An upright steel post at the rear of a robot carries a swinging aluminium bar, and something must close each end of the post. On top, the 22 mm journal ends 0.5 mm above the bar, whose bore is 27 mm, and the bar may lift with about 300 N. Round the journal, in the top of that bore, lies an O-ring 26 mm across, which seals against the underside of whatever closes the post. At the bottom, a 22 mm pin ends 1 mm inside the face of its bracket and must be drawn into it. Both ends have an M8 thread. Hoses rub past, and it is wet and dirty. Sixty are needed a year.

One round disc serves both ends. At 40 mm across it overlaps the bar's 27 mm bore by 6.5 mm all round and the bracket's 22 mm bore by 9 mm, so neither can pass it. A 9 mm hole takes the M8 screw. The flat underside between hole and edge covers the O-ring.

I cut it by laser from 4 mm S235 steel. The bar's 300 N, acting 6.5 mm outside the screw's head, bends it to only about 17 MPa. At the bottom the screw itself loads it more, because there the disc spans the bracket's 22 mm bore, whose edge lies 4 mm outside the head. At a usual 16 N m the screw pulls with about 10 kN and would bend the disc to about 340 MPa, past the steel's 235. So the bottom screw is tightened to only 6 N m, with thread-locker: its 3.75 kN gives about 130 MPa, and still draws the pin in.

It is tumbled, because hoses and hands touch its edge, and then powder coated. On top the coat takes a little of the 0.5 mm of end play, and the bar still turns freely.

The part in CadQuery (millimetres):

```python
"""Post washer."""

import cadquery as cq

CLEAR = {4: 4.5, 5: 5.5, 6: 6.6, 8: 9, 10: 11, 12: 13.5, 16: 18}
LIFT_T = 4

washer = cq.Workplane("XY").circle(20).circle(CLEAR[8] / 2).extrude(LIFT_T)

result = washer
```
